Four posts join the chassis plate of an indoor reception robot to a deck 451 mm above it, and one shape should serve all four places, 4,000 a year. Measured inward from the frame's outer line and up from the chassis plate, each post is held at both ends by two M4 screws, 13 and 26 mm in; a board tray screws to the front posts 14 mm in, at heights of 100 and 420 mm, and a connector bracket to a rear one, also 14 mm in, at 266 and 282 mm, both against a face 17 mm from the line of the end screws. When a visitor leans on the head, a front post carries 115 N down, and a pull on an arm brings each post 15 N sideways at the deck.

A post with feet and side fixings comes from one blank of 2 mm S355, laser cut and bent, with no welding. It is a channel 34 mm wide with 22 mm flanges, so both flange faces lie 17 mm from the screw line, where tray and bracket need them.

The web runs on at each end and folds over into a tab 24 mm wide with the two screw holes. The flanges stop 6 mm short of each end to leave room for that bend.

The 115 N is little for this section. Sideways, with both ends held by the plates, the bending is 15 N × 451 / 2 = 3.4 N m. The channel hardly feels it, but the plain 24 x 2 mm sheet at the bend sees 3.4 N m / 16 mm³ = 210 MPa. That is the weakest place, and still below the steel's 355.

All holes are 5.4 mm for M4 clinch nuts. Every post has the whole set in both flanges, and only those in use get nuts.

The model, in CadQuery:

```python
"""Upright."""

import cadquery as cq

SHEET = 2
PLATE = 3
CLINCH_HOLE = 5.4
WHEEL_D = 100
AXLE_Z = WHEEL_D / 2
MOUNT_H = 46
UPPER_Z = AXLE_Z + MOUNT_H / 2
CHASSIS_TOP = UPPER_Z + PLATE
UPRIGHT_X = 84
UPRIGHT_W = 34
UPRIGHT_FLANGE = 22
UPRIGHT_SCREWS = (13, 26)
DECK_Z = 527
TRAY_SCREW_X = 70
TRAY_SCREW_ZS = (176, 496)
LOOM_SCREW_ZS = (342, 358)


def make_upright():
    """A channel with a tab at each end; the web's outside is x = 0, and it opens toward +x."""
    high = DECK_Z - CHASSIS_TOP
    tab = UPRIGHT_SCREWS[1] + 8
    channel = (
        cq.Workplane("XY", origin=(0, 0, 6))
        .box(UPRIGHT_FLANGE, UPRIGHT_W, high - 12, centered=(False, True, False))
        .edges("|Z and <X").fillet(2 * SHEET)
        .faces(">X or >Z or <Z").shell(-SHEET)
    )
    tabs = (
        cq.Workplane("XY")
        .box(tab, UPRIGHT_W - 10, high, centered=(False, True, False))
        .edges("|Y and <X").fillet(2 * SHEET)
        .faces(">X or >Y or <Y").shell(-SHEET)
    )
    tab_holes = (
        cq.Workplane("XY")
        .pushPoints([(x, 0) for x in UPRIGHT_SCREWS])
        .circle(CLINCH_HOLE / 2)
        .extrude(high)
    )
    flange_holes = (
        cq.Workplane("XZ")
        .pushPoints([(UPRIGHT_X - TRAY_SCREW_X, z - CHASSIS_TOP) for z in TRAY_SCREW_ZS + LOOM_SCREW_ZS])
        .circle(CLINCH_HOLE / 2)
        .extrude(UPRIGHT_W, both=True)
    )
    return channel.union(tabs).cut(tab_holes).cut(flange_holes)


result = make_upright()
```
